A rocker in the palm of a prosthetic hand takes the end of the drive cord and passes part of its tension to the thumb.

- Datum: the pivot, a fixed 4 mm steel pin along z, at mid-height of a pocket 10.4 mm high.
- The drive cord, 1.5 mm thick, pulls toward −x with up to 250 N, about 5 mm to the +y side of the pivot. It ends in an eye.
- The thumb's tendon, 0.8 mm thick, comes from a mouth at x −37.6, y −36.2, z −14 mm.
- The thumb should get three tenths of the drive cord's tension throughout the movement.
- The rocker may turn 50°, and must take up at least 15 mm of tendon in that.
- Both cords are fitted by hand.
- 100 a year; no tooling.

The tension ratio sets the arms. A 6 mm arm at 55° gives the drive cord a lever of 4.9 mm. A 21 mm arm at −100° gives the thumb's tendon an effective 16.2 mm, and 4.9 / 16.2 = 0.30. After 50° both levers have grown, and the ratio is still 0.30. The long arm then has taken up about 17 mm.

The bar is 10 mm thick, which leaves 0.4 mm in the pocket, and is printed flat and solid in PLA. Both ends are forked with a 3.5 mm slot, so both cords act on it at mid-height.

The thumb's tendon is tied round a printed 3 mm post, bent at 75 × 3.5 / 8 / 2.65 = 12 MPa. Under 250 N such a post would see 41 MPa across its layers, so the drive cord's eye gets a 4 mm steel pin in a drilled 4.1 mm hole. The pivot's bore is 4.2 mm, to run free.

The part in FreeCAD (millimetres):

```python
"""Secondary bar. A rocker, forked at both ends: the drive cord's eye lies round a steel pin, the thumb's tendon round a post."""

from math import cos, radians, sin

import FreeCAD as App
import Part
from FreeCAD import Vector

SIDE_PLAY = 0.3  # by which the slot at the steel pin runs past the pivot's hub
LEAD_IN = 0.4
POST_D = 3
PIN_HOLE = 4.1
PIN_BORE = 4.2
BALANCE_T = 10
SECONDARY_ARMS = ((6, 55), (21, -100))  # length and angle, to the drive cord's pin and to the thumb's post
SECONDARY_HUB_R, SECONDARY_END_R, SECONDARY_SLOT = 4.5, 3.5, 3.5


def polar(radius, angle):
    return Vector(radius * cos(radians(angle)), radius * sin(radians(angle)), 0)


def arm(length, angle, radius):
    """A round-ended arm from the pivot, centred on z = 0."""
    a, b = Vector(0, -radius, 0), Vector(length, -radius, 0)
    c, d = Vector(length, radius, 0), Vector(0, radius, 0)
    outline = Part.Wire([
        Part.LineSegment(a, b).toShape(),
        Part.Arc(b, Vector(length + radius, 0, 0), c).toShape(),
        Part.LineSegment(c, d).toShape(),
        Part.Arc(d, Vector(-radius, 0, 0), a).toShape(),
    ])
    solid = Part.Face(outline).extrude(Vector(0, 0, BALANCE_T))
    solid.Placement = App.Placement(Vector(0, 0, -BALANCE_T / 2), App.Rotation(Vector(0, 0, 1), angle))
    return solid


short, long = (polar(*a) for a in SECONDARY_ARMS)
hub_arm, end_arm = (
    arm(length, angle, radius)
    for (length, angle), radius in zip(SECONDARY_ARMS, (SECONDARY_HUB_R, SECONDARY_END_R))
)
bar = hub_arm.fuse(end_arm).removeSplitter()

down = Vector(0, 0, -SECONDARY_SLOT / 2)
bar = bar.cut(Part.makeCylinder(SECONDARY_ARMS[0][0] + SECONDARY_HUB_R + SIDE_PLAY, SECONDARY_SLOT, short + down))
ring = Part.makeCylinder(POST_D / 2 + SECONDARY_SLOT, SECONDARY_SLOT, long + down)
ring = ring.cut(Part.makeCylinder(POST_D / 2, SECONDARY_SLOT, long + down))
bar = bar.cut(ring)

for at, d in ((Vector(), PIN_BORE), (short, PIN_HOLE)):
    bar = bar.cut(Part.makeCylinder(d / 2, BALANCE_T, at + Vector(0, 0, -BALANCE_T / 2)))
    bar = bar.cut(Part.makeCone(d / 2, d / 2 + LEAD_IN, LEAD_IN, at + Vector(0, 0, BALANCE_T / 2 - LEAD_IN)))

result = bar.removeSplitter()
Part.show(result)
```
